- Outer shell of a steriliser's door, over its beam and 24 V lock; 3,000 a year.
- Datum: x right of the chamber's axis, z above the bench, y out from the cabinet's front.
- Door plate: y 28, M5 screws at x ±132, z 122 and 356. Rear trim: y 17.5, M5 screws at x ±156, z 62 and 437.
- The beam reaches y 74.
- The door turns 119° about x −154, y 48, past fixed lugs at z 203 to 289. A fixed 8 mm pin at x 169, z 246 reaches y 34.
- A grip, 80 × 58 mm, sits at x 131, z 95 on a face at y 55; push 60 N.
- A 4 mm release key, 200 mm long, enters from the hinge side to a socket at x 5, y 49, z 301.
- A sensor magnet, 10 × 3 mm: x 142, z 142, y 17.5.
- Room: x −174 to 176, z 30 to 465.
- Wiped with 70% ethanol.

One moulding can combine the shell, its fixings and the key's guide, and 3,000 a year justify the mould. PC-ABS in a V0 grade resists fire from the wiring inside; its stand against ethanol has to be tested.

Walls are 3 mm with 1° of draft. The front lies at y = 88, which keeps its inside 11 mm clear of the beam. The lower right corner steps back to y = 55 for the grip. One of the plate's screw bosses stands behind the grip's upper edge and passes the hand's push into the plate.

Bosses 12 mm across take M5 inserts. Their seats are 6.4 mm wide, as the usual M5 insert asks; 6 mm would be too tight. The bosses are cored, which lessens sink but does not prevent it: where they meet the shell their walls are 3 to 4 mm thick, and only about 60% of the shell's 3 mm, or 1.8 mm, would leave no mark. So a recess 1 mm deep runs round the foot of each on the inside, and the core goes as deep. That leaves about 2 mm of shell there, or 2.4 mm on the sloping chin. It lessens the marks but can't rule them out, and the first mouldings have to be looked over for them. A further post holds the magnet. Where it meets the shell its wall is 3.2 mm thick, and that of the key's post 2.6 mm, so both can leave marks too and have the same recess.

The hinge side has a notch 94 mm high, so the wall swings past the lugs; a small one opposite clears the pin. The key enters through a 10 mm hole and has 175 mm to go to its socket. A notched post at x = −35 supports it on the way, so it finds the socket unseen.

CAD program (build123d, mm):

```python
"""Door cover. x and z are the brief's; y runs into the cabinet, so the brief's y 88 is -88 here."""

from math import radians, tan
from build123d import *

RIGHT = 301
BOTTOM = 38
AXIS_Z = 246
PORT = (142, 142)
DOOR_X, DOOR_BACK = (-170, 172), -14
LID_T = 3
LID_Y = -14
PLATE_T = 8
BREAK_T = 2.5
SHIM_T = 0.5  # one shim, between the chamber's lid and the door plate
LINER_Y = LID_Y - LID_T - SHIM_T
PLATE_Y = LINER_Y - BREAK_T
BEAM_HALF, BAR_FRONT = 34, -74
NOTCH_HALF = 44
LINER_SCREWS = [(side * x, z) for x, z in ((156, 437), (156, 62)) for side in (-1, 1)]
COVER_SCREWS = [(side * 132, z) for z in (356, 122) for side in (-1, 1)]  # these also pass through the door plate
INSERT_D, INSERT_L = 6.4, 6  # seats of the M5 heat-set inserts
BOSS_D = 12
FOOT_DEPTH, FOOT_WIDTH = 1, 2.5  # recess round the foot of each post, against sink marks; draft narrows it to 1.2 at the deepest
COVER_BOSSES = ((LINER_SCREWS, LINER_Y), (COVER_SCREWS, PLATE_Y - PLATE_T))
RECESS_X, RECESS_Y, RECESS_Z = 84, -55, 129
PIVOT = Vector(154, -61)
HOOK_SWING = 30
THROW = 12
WORM_Z = 21
KEY_FLATS = 4
PLUG_D = 10
RELEASE_Z, KEY_GUIDE_X = AXIS_Z + BEAM_HALF + WORM_Z, -35
CRANK = PIVOT + (-THROW / tan(radians(HOOK_SWING / 2)), THROW)
WALL, DRAFT = 3, 1
BROW, FRONT_Y, DOOR_FRONT, SLANT, KNEE_R = (-19, 460), -78, -88, 19, 60
KNEE = (FRONT_Y, BROW[1] - (BROW[0] - FRONT_Y) / tan(radians(SLANT)))
CHIN_Z, CHIN_ANGLE = 66, 37
MAGNET_D = 10
MAGNET_T = 3
FORE = (0, -1, 0)
EAST = (1, 0, 0)
WEST = (-1, 0, 0)
ON = (Align.CENTER, Align.CENTER, Align.MIN)
CUT = Mode.SUBTRACT


def seat(point, way, x_dir=None):
    """The place of a piece whose z points along way."""
    return Plane(point, x_dir=x_dir, z_dir=way).location


def facing(x, y, z):
    """An upright place whose z points to the user."""
    return seat((x, y, z), FORE, EAST)


PLUG_AT = Pos(DOOR_X[0], DOOR_BACK) * Rot(0, 0, DRAFT) * seat((0, CRANK.Y - DOOR_BACK, RELEASE_Z), WEST)  # in the door cover


def rod(d, start, end, mode=Mode.ADD):
    """A round along z."""
    with Locations((0, 0, (start + end) / 2)):
        Cylinder(d / 2, abs(end - start), mode=mode)


def drill(place, seats, d, depth=5):
    """Holes in the piece that stands at place, under each of the seats."""
    with Locations(*[place.inverse() * s for s in seats]):
        rod(d, -depth, depth, CUT)


def front_block(xs, back, inset, face, front=FRONT_Y):
    """The solid of a front moulding, its sides set in by inset and its face by face."""
    with BuildPart() as block:
        with BuildSketch(Plane.XZ.offset(-back)):
            with Locations((sum(xs) / 2, (BOTTOM + BROW[1]) / 2)):
                Rectangle(xs[1] - xs[0] - 2 * inset, BROW[1] - BOTTOM - 2 * inset)
        extrude(amount=-front + 5, taper=DRAFT)
        with BuildSketch(Plane.YZ) as side:
            knee = Vector(front, KNEE[1])
            Polygon(knee, (front, CHIN_Z), (20, CHIN_Z - (20 - front) * tan(radians(CHIN_ANGLE))), Vector(BROW) * 2 - knee, align=None)
            fillet(side.vertices().sort_by_distance(knee)[0], KNEE_R)
            if face:
                offset(amount=-face)
        extrude(amount=RIGHT + 10, both=True, mode=Mode.INTERSECT)
    return block.part


def posts(form, places, y, d):
    """Drafted bosses from the plane y forward to the wall of a form."""
    with BuildPart() as bosses:
        with Locations(*[facing(x, y, z) for x, z in places]):
            Cone(d / 2, d / 2 + 0.8, 80, align=ON)
        add(form, mode=Mode.INTERSECT)
    return bosses.part


def pilots(form, places, y, d):
    """The cored holes of such bosses: a straight seat, then draft."""
    with BuildPart() as pins:
        with Locations(*[facing(x, y - INSERT_L, z) for x, z in places]):
            rod(d, -INSERT_L, 0)
            Cone(d / 2, d / 2 - 0.6, 64, align=ON)
        add(form, mode=Mode.INTERSECT)
    return pins.part


def door_form(inset=0):
    with BuildPart() as form:
        add(front_block(DOOR_X, DOOR_BACK, inset, inset, DOOR_FRONT))
        with BuildSketch(Plane.XZ.offset(-RECESS_Y - inset)):
            with Locations((RECESS_X - inset, RECESS_Z + inset)):
                Rectangle(150, 150, align=(Align.MIN, Align.MAX))
        extrude(amount=50, taper=-5, mode=CUT)
        fillet([e for e in form.edges() if e.center().Y < DOOR_BACK - 1 and abs(e.center().Z - KNEE[1]) > 12], 4 - inset)
    return form.part


drilled = True

room, reach = door_form(WALL), door_form(WALL / 2)
sunk = Pos(0, -FOOT_DEPTH) * room  # cores and recesses of the posts end here
with BuildPart() as cover:
    add(door_form())
    add(room, mode=CUT)
    for places, y in COVER_BOSSES:
        add(pilots(sunk, places, y, BOSS_D + 2 * FOOT_WIDTH), mode=CUT)  # the recess, before its post
        add(posts(reach, places, y, BOSS_D))
        add(pilots(sunk, places, y, INSERT_D), mode=CUT)
    add(pilots(sunk, [PORT], LINER_Y - MAGNET_T, MAGNET_D + 2 * FOOT_WIDTH), mode=CUT)
    add(posts(reach, [PORT], LINER_Y - MAGNET_T, MAGNET_D))  # carries the magnet that the door sensor finds
    add(pilots(sunk, [PORT], LINER_Y - MAGNET_T, 6), mode=CUT)
    with BuildSketch(Plane.YZ.offset(DOOR_X[0] - 1)):
        with Locations((DOOR_BACK, AXIS_Z)):
            Trapezoid(2 * NOTCH_HALF + 6, DOOR_BACK - BAR_FRONT, 87, rotation=90, align=(Align.CENTER, Align.MIN))
    extrude(amount=WALL + 3, mode=CUT)  # for the hinge
    with BuildSketch(Plane.YZ.offset(DOOR_X[1] + 1)) as notch:
        with Locations((DOOR_BACK, AXIS_Z)):
            Trapezoid(19, 21, 87, rotation=90, align=(Align.CENTER, Align.MIN))
        fillet(notch.vertices().group_by(Axis.X)[0], 3)
    extrude(amount=-WALL - 3, mode=CUT)  # for the buffer pin
    add(pilots(sunk, [(KEY_GUIDE_X, RELEASE_Z)], CRANK.Y + 3, 14 + 2 * FOOT_WIDTH), mode=CUT)
    add(posts(reach, [(KEY_GUIDE_X, RELEASE_Z)], CRANK.Y + 3, 14))
    add(pilots(sunk, [(KEY_GUIDE_X, RELEASE_Z)], CRANK.Y + 3, 10), mode=CUT)
    with BuildSketch(Plane.YZ.offset(KEY_GUIDE_X)):
        with Locations((CRANK.Y + 3, RELEASE_Z)):
            Trapezoid(7, 3.3 + KEY_FLATS / 2, 78, rotation=90, align=(Align.CENTER, Align.MIN))
    extrude(amount=9, both=True, mode=CUT)  # a notched post leads the release key to the worm shaft
    if drilled:
        drill(Pos(), [PLUG_AT], PLUG_D)

result = cover.part
```
